The first reduction behind a small motor, 2.5 to 1, ends in this gear. Its driver has 8 teeth of module 0.3 at a 20 degree pressure angle, shifted out by 0.55 modules, with a 3.24 mm tip and 1.98 mm root, and turns at up to 16,500 rpm on an axis 4.2 mm away. The gear must sit fast on a 2.02 mm steel seat, 1.6 mm long, and carry 3.6 mN m at stall. The driver's teeth cover 1.8 mm of length, and the shaft floats by 0.1 mm each way. It runs in grease; we use 30,000 a year.

With 8 teeth on the driver, 2.5 to 1 means 20 teeth. On 4.2 mm centres, the standard distance for 28 teeth of module 0.3, the driver's outward shift has to be matched by an inward shift of 0.55 modules here.

The tip diameter is 6.32 mm. That leaves 4.2 − 3.16 − 0.99 = 0.05 mm to the driver's roots and keeps as much tooth contact as possible.

The wheel is 1.4 mm wide, so the driver's 1.8 mm of teeth still cover it fully as the shaft floats. At stall the tooth force is about 3.6 mN m / 3 mm = 1.2 N, which brass carries easily. Brass C360 bar is turned and reamed, then hobbed. The 2 mm bore gives 0.02 mm of press on the seat, and a lead-in at one end starts it straight.

CAD program (build123d, mm):

```python
"""Layshaft wheel."""

from functools import cache
from math import acos, cos, degrees, pi, radians, sin, tan
from build123d import *

seat_d = 2
module, pressure_angle, backlash = 0.3, 20, 0.015
pinion_teeth, wheel_teeth, shift = 8, 20, 0.55  # the pinions are shifted out, free of undercut, and the wheels in
tip_gap = 0.05
centres = module * (pinion_teeth + wheel_teeth) / 2
wheel_d = 2 * (centres - tip_gap) - module * (pinion_teeth + 2 * (shift - 1.25))
wheel_w = 1.4


def polar(r, angle):
    return r * cos(radians(angle)), r * sin(radians(angle))


def turned(*profile):
    """A solid of revolution about Z through (diameter, z) points."""
    with BuildPart() as p:
        with BuildSketch(Plane.XZ):
            Polygon(*[(d / 2, z) for d, z in profile], align=None)
        revolve(axis=Axis.Z)
    return p.part


@cache
def gear_outline(teeth, shift, outside):
    """Involute spur teeth, the first one on +X."""
    alpha = radians(pressure_angle)
    pitch_r, tip = module * teeth / 2, outside / 2
    base, root = pitch_r * cos(alpha), pitch_r + module * (shift - 1.25)
    thick = module * (pi / 2 + 2 * shift * tan(alpha)) - backlash

    def half_angle(r):
        roll = acos(min(base / r, 1))
        return degrees(thick / 2 / pitch_r + tan(alpha) - alpha - tan(roll) + roll)

    foot = max(base, root)
    flank = [foot + (tip - foot) * f for f in (0, 0.15, 0.4, 0.7, 1)]
    with BuildSketch() as s:
        with BuildLine():
            for middle in (360 * k / teeth for k in range(teeth)):
                for side in (-1, 1):
                    points = [polar(r, middle + side * half_angle(r)) for r in flank]
                    ThreePointArc(*points[:3])
                    ThreePointArc(*points[2:])
                    if root < foot:
                        Line(polar(root, middle + side * half_angle(foot)), points[0])
                CenterArc((0, 0), tip, middle - half_angle(tip), 2 * half_angle(tip))
                CenterArc((0, 0), root, middle + half_angle(foot), 360 / teeth - 2 * half_angle(foot))
        make_face()
    return s.sketch


def gear_bore(d, long):
    """A through bore with a lead-in at z = 0."""
    return turned((0, 0), (d * 1.2, 0), (d, d * 0.1), (d, long), (0, long))


@cache
def make_layshaft_wheel():
    with BuildPart() as p:
        extrude(gear_outline(wheel_teeth, -shift, wheel_d), amount=wheel_w)
        add(gear_bore(seat_d, wheel_w), mode=Mode.SUBTRACT)
    return p.part


result = make_layshaft_wheel()
```
